- Shell round the motor and electronics of a servo; it must also carry the motor's heat outside.
- Datum: centre of the 65 × 30 mm outline, z from the lower end; upper end at z 29.
- It passes through a 66 × 31 mm opening.
- Covers at both ends enter with spigots set in 1.25 mm, 2 mm long below and 4.5 mm above. Round each lies a 0.8 mm seal cord, to be squeezed to 0.6 mm.
- Motor 24.4 mm across, axis x −12.3, z 0.5 to 24.5: 66 W for 3 s, then 3.4 W.
- Four 2.5 mm screws run the full length at (±28.6, ±11.1).
- A rubber grommet, neck 6.8 × 3.8 mm, leaves at the +x end, centred on z 2.8. Below the neck a skirt, 6.8 mm wide, 1 mm high and 0.65 mm thick, closes the wall outside the seal cord.
- At x 17.5 a sensor needs 25.2 mm across y; a circuit board fills the remaining room.
- Mud and splashes, air to 40 °C. 30,000 a year.

Heat decides the material. The 66 W last 3 s, and their 200 J stay mostly in the motor whatever the case is made of. The 3.4 W that follow must pass two webs, each 13 × 22 mm and about 3 mm deep: nylon, at 0.3 W/m K, would take some 60 K for that, aluminium, at 200 W/m K, under 0.1 K. So this is aluminium 6063-T6. The section is the same all the way up, which suits an extrusion sawn to length. Only the ends, the grommet's notch and three shallow grooves near each end are milled; then it is anodised against mud.

A 25 mm cradle surrounds the motor with a 0.3 mm gap for heat paste, and joins both long walls through solid webs. It is open 15 mm wide toward the near end. The 3 mm screw channels open inward by 1.8 mm slits, so the die needs no thin separate cores.

Walls are 1.3 mm. That leaves 27.4 mm inside for the sensor. The rebates for the spigots thin the wall to 1.1 mm, or 0.85 mm under the grooves, and the step that squeezes the seal leaves 0.65 mm, and its lead-in 0.45 mm at the very mouth, the most delicate edge of the piece. The groove nearest each end also passes the step's corner at only 0.45 mm. The notch, 6.6 mm wide and 4.6 mm high from the end, is 0.2 mm smaller each way than the grommet's neck and skirt together, so the rubber seals.

CAD program (FreeCAD, mm):

```python
"""Middle case."""

import FreeCAD as App
import Part
from FreeCAD import Vector
from math import copysign

LENGTH, WIDTH, CORNER_R = 65, 30, 1
Z_CASE = 4
Z_DECK = 33
WALL = 1.8
CASE_WALL, SPIGOT, SPIGOT_H, SPIGOT_R = 1.3, 1.25, 2, 2  # at each seam a spigot, set in from the outside, enters a rebate
PLUG_PLAY = 0.15
SEAM_GAP = 0.6
SEAM_DEPTH = 1
LEAD_IN = 0.2
GROOVE_W, GROOVE_DEPTH, GROOVE_PITCH = 0.6, 0.25, 1.5
GROOVES = [GROOVE_PITCH * k for k in (1, 2, 3)]  # from each end of the middle case
CORNERS = [(x, y) for x in (-28.6, 28.6) for y in (-11.1, 11.1)]  # case screws
CORNER_BOSS, CHANNEL_D, CHANNEL_SLIT = 5.4, 3, 1.8
Z_UNDER = 28.5
REBATES = (SPIGOT_H + PLUG_PLAY, Z_DECK - Z_UNDER + PLUG_PLAY)  # bottom end, deck end


class Gear:
    def __init__(self, module, teeth):
        self.pitch_d = module * teeth


STAGES = [(Gear(m, small), Gear(m, large))
          for m, small, large in ((0.3, 12, 80), (0.4, 13, 56), (0.6, 10, 36), (0.8, 10, 30))]
PINION, WHEEL = zip(*STAGES)  # 0: the motor's pinion and the wheel of gear 1 ... 3: the pinion of gear 3 and the output wheel
OUTPUT_X = 17.5
CENTRE_X = OUTPUT_X - (PINION[3].pitch_d + WHEEL[3].pitch_d) / 2
MOTOR_X = CENTRE_X - (PINION[0].pitch_d + WHEEL[0].pitch_d) / 2
GAP = 0.4
CRADLE_D, CRADLE_WEB, CRADLE_OPEN = 25, 13, 15  # paste in the gap takes the motor's heat to the case
NOTCH = (6.6, 3.6)


def upright_edges(shape):
    """The vertical edges of a prism."""
    return [e for e in shape.Edges if abs(e.Vertexes[0].Z - e.Vertexes[-1].Z) > 1e-3]


def placed(shapes, x, y, angle):
    """The shapes, turned about Z and moved to x, y."""
    return [s.rotated(Vector(0, 0, 0), Vector(0, 0, 1), angle).translated(Vector(x, y, 0)) for s in shapes]


def slab(inset, z0, z1, r=CORNER_R):
    """The case's outline, less inset, from z0 to z1."""
    box = Part.makeBox(
        LENGTH - 2 * inset, WIDTH - 2 * inset, abs(z1 - z0),
        Vector(inset - LENGTH / 2, inset - WIDTH / 2, min(z0, z1)),
    )
    return box.makeFillet(r, upright_edges(box))


def rebate(play, z0, z1):
    """The room for a spigot, from the seam at z0, with the step for its seal and a lead-in."""
    way, inset, r = copysign(1, z1 - z0), SPIGOT - SEAM_GAP, SPIGOT_R + SEAM_GAP

    # the lead-in starts outside the case and narrows from the seam inwards
    z_end = z0 + way * LEAD_IN
    lead_in = slab(inset - LEAD_IN, z0 - way * LEAD_IN, z_end, r + LEAD_IN)
    rim = [e for e in lead_in.Edges if all(abs(v.Z - z_end) < 1e-3 for v in e.Vertexes)]
    lead_in = lead_in.makeChamfer(LEAD_IN, rim)

    return (
        slab(SPIGOT - play, z0, z1, SPIGOT_R)
        .fuse(slab(inset, z0, z0 + way * SEAM_DEPTH, r))
        .fuse(lead_in)
    )


def case_section(height):
    """The extruded section: a wall, the motor's open cradle and four open screw channels."""
    # x points out of the cradle's opening
    walls = placed([
        Part.makeCylinder(CRADLE_D / 2 + CASE_WALL, height),
        Part.makeBox(CRADLE_WEB, WIDTH, height, Vector(-CRADLE_WEB / 2, -WIDTH / 2, 0)),
    ], MOTOR_X, 0, 180)
    openings = placed([
        Part.makeCylinder(CRADLE_D / 2, height),
        Part.makeBox(CRADLE_D / 2 + 2 * CASE_WALL, CRADLE_OPEN, height, Vector(0, -CRADLE_OPEN / 2, 0)),
    ], MOTOR_X, 0, 180)

    # x points out of each channel's slit
    for x, y in CORNERS:
        angle = (-45 if x < 0 else -135) * copysign(1, y)
        walls += placed([Part.makeCylinder(CHANNEL_D / 2 + CASE_WALL + GAP, height)], x, y, angle)
        openings += placed([
            Part.makeCylinder(CHANNEL_D / 2, height),
            Part.makeBox(CORNER_BOSS, CHANNEL_SLIT, height, Vector(0, -CHANNEL_SLIT / 2, 0)),
        ], x, y, angle)

    voids = slab(CASE_WALL, 0, height, SPIGOT_R).cut(walls).fuse(openings).removeSplitter()
    return slab(0, 0, height).cut(voids.makeFillet(GAP, upright_edges(voids)))


height = Z_DECK - Z_CASE
grooves = [
    Part.makeBox(
        LENGTH, 2 * GROOVE_DEPTH, GROOVE_W,
        Vector(-LENGTH / 2, y * WIDTH / 2 - GROOVE_DEPTH, z - GROOVE_W / 2),
    )
    for y in (-1, 1) for h in GROOVES for z in (h, height - h)
]
notch = Part.makeBox(
    2 * WALL, NOTCH[0], SEAM_DEPTH + NOTCH[1], Vector(LENGTH / 2 - WALL, -NOTCH[0] / 2, 0)
)
case = (
    case_section(height)
    .cut(rebate(PLUG_PLAY, 0, REBATES[0]))
    .cut(rebate(PLUG_PLAY, height, height - REBATES[1]))
    .cut(grooves)
    .cut(notch)
    .removeSplitter()
)

result = case
Part.show(result)
```
